This sliding frame passes a lead nut's push, through two springs, to a cross-sliding block. Datum: the screw's axis, at the middle of the nut.

- It slides 7.4 mm in an aluminium bay, 20 × 21.3 mm with 5.25 mm corners, centred 1.9 mm above the axis and 42.5 mm long.
- Nut: flange 2 mm thick with straight sides 17.2 mm apart, which must not turn; hub 10.7 × 26.8 mm, to stop after 1.4 mm either way.
- Springs: 16.8 mm across, 13.8 mm long as fitted, one on each side.
- Screw: 8 mm.
- A 3 mm end plate closes the front at +14.8 mm. Its two M2.5 screws, at ±6.6 mm and 8.7 mm up, reach 9.1 mm in.
- Block: 6.9 mm wide along the axis, centred at −4.1 mm, its base 9.2 mm up; it lies 1.5 to 9.3 mm to one side.

Force: 320 N, or 590 N at a stall. Greased; 600 a year.

Spring room and bay leave only 1.25 mm of wall on either side, so I use 42CrMo4, milled from tempered square bar. The outside is 19.9 × 21.2 mm, for 0.1 mm of play.

The room is 17.4 mm wide, round above the axis and straight below it. The straight sides keep the nut's flange from turning. The room is 29.6 mm long: two fitted springs and the flange. That leaves the hub its 1.4 mm at each end. A 2.5 mm wall closes the back, with a 9 mm hole for the screw.

The block runs in a cross slot 7 mm wide. Its floor leaves just 0.5 mm over the room's crown, so the push goes through the flanks into the shoulders. It acts 10.9 mm above the axis. At a stall, 590 × 10.9 / 32.1 puts about 200 N on the ends of the slide.

The plate's screws sit in the upper corners, where the metal is. They pass 4 mm of plain bore before 6 mm of thread, so that they can stretch and stay tight.

The model, in FreeCAD:

```python
"""Carriage. Measured along the lead screw from the middle of the nut, with y up"""

import FreeCAD as App
import Part
from FreeCAD import Vector
from math import cos, radians, sin, tan

LEAD_IN = 0.3
TAP_DRILL = {2: 1.6, 2.5: 2.05, 5: 4.2}
PITCH = {2: 0.4, 2.5: 0.45, 5: 0.8}
DRILL_POINT = 140
SMALL_CLEAR_D = 2.7
NUT_FLANGE_T = 2
SPRING_FITTED = 13.8
SPRING_ROOM_D, LEG_T, LEG_HOLE_D, SLIDE_PLAY = 17.4, 2.5, 9, 0.1
END_PLATE_T = 3
END_PLATE_THREAD = 6
END_PLATE_SCREWS = [(-6.6, 8.7), (6.6, 8.7)]  # ISO 14581 heads, 4.7 across the rim and 1.5 high, lie 0.1 below the face
END_PLATE_BORE = 4
CARRIAGE_GAP = NUT_FLANGE_T + 2 * SPRING_FITTED
CARRIAGE_L = LEG_T + CARRIAGE_GAP + END_PLATE_T
CAM_TURN = 76
CRANK_R = 6
CRANK_ANGLE = 90 - CAM_TURN / 2
CRANK_AT = (CRANK_R * cos(radians(CRANK_ANGLE)), CRANK_R * sin(radians(CRANK_ANGLE)))
TRAVEL = 2 * CRANK_AT[0]
BLOCK_W = 7
BAY_W, BAY_H, BAY_R, BAY_RISE, BAY_START = 20, 21.3, 5.25, 1.9, -16.9
BAY_END = BAY_START + CARRIAGE_L + TRAVEL
CARRIAGE_X = BAY_END - END_PLATE_T - CARRIAGE_GAP / 2
YOKE_X, YOKE_FLOOR = CRANK_AT[0] - CARRIAGE_X, 9.2


def turned(*corners):
    """The half section of a round piece, from (diameter, z) corners."""
    points = [Vector(d / 2, 0, z) for d, z in corners]
    return Part.Face(Part.makePolygon(points + points[:1]))


def drill_depth(size, thread):
    return thread + 1.6 * PITCH[size]


def point_length(d):
    return d / 2 / tan(radians(DRILL_POINT / 2))


def tapped(size, thread, pointed=True):
    """A blind tapped hole, downward from the origin."""
    core, depth = TAP_DRILL[size], drill_depth(size, thread)
    section = turned((0, 0), (size, 0), (size, -thread), (core, -thread), (core, -depth),
                     (0, -depth - pointed * point_length(core)))
    return section.revolve(Vector(0, 0, 0), Vector(0, 0, 1), 360)


def bay_section(play=0):
    """Measured from the lead screw's axis."""
    r = BAY_R - play / 2
    x, y = (BAY_W - play) / 2 - r, (BAY_H - play) / 2 - r
    centres = [(x, y), (-x, y), (-x, -y), (x, -y)]
    arcs = [Part.makeCircle(r, Vector(cx, BAY_RISE + cy, 0), Vector(0, 0, 1), 90 * i, 90 * i + 90)
            for i, (cx, cy) in enumerate(centres)]
    edges = []
    for arc, following in zip(arcs, arcs[1:] + arcs[:1]):
        edges += [arc, Part.makeLine(arc.Vertexes[-1].Point, following.Vertexes[0].Point)]
    return Part.Face(Part.Wire(edges))


def u_shape(d, foot):
    """Round above the axis, straight for the length of foot below it."""
    r = d / 2
    arc = Part.makeCircle(r, Vector(0, 0, 0), Vector(0, 0, 1), 0, 180)
    sides = Part.makePolygon([Vector(-r, 0, 0), Vector(-r, -foot, 0), Vector(r, -foot, 0), Vector(r, 0, 0)])
    return Part.Face(Part.Wire([arc] + sides.Edges))


top = CARRIAGE_GAP / 2
bottom = -top - LEG_T

carriage = bay_section(SLIDE_PLAY).translated(Vector(0, 0, bottom)).extrude(Vector(0, 0, CARRIAGE_GAP + LEG_T))
carriage = carriage.makeChamfer(LEAD_IN, [e for e in carriage.Edges if e.CenterOfMass.z < bottom + 0.01])
spring_room = u_shape(SPRING_ROOM_D, BAY_H).translated(Vector(0, 0, -top))
carriage = carriage.cut(spring_room.extrude(Vector(0, 0, CARRIAGE_GAP)))
carriage = carriage.cut(Part.makeCylinder(LEG_HOLE_D / 2, CARRIAGE_GAP + LEG_T, Vector(0, 0, bottom)))
for x, y in END_PLATE_SCREWS:
    bore_end = Vector(x, y, top - END_PLATE_BORE)
    carriage = carriage.cut(Part.makeCylinder(SMALL_CLEAR_D / 2, END_PLATE_BORE, bore_end))
    carriage = carriage.cut(tapped(2.5, END_PLATE_THREAD).translated(bore_end))
# The yoke's slot
carriage = carriage.cut(Part.makeBox(BAY_W, BAY_H, BLOCK_W, Vector(-BAY_W / 2, YOKE_FLOOR, YOKE_X - BLOCK_W / 2)))

result = carriage.removeSplitter()
Part.show(result)
```
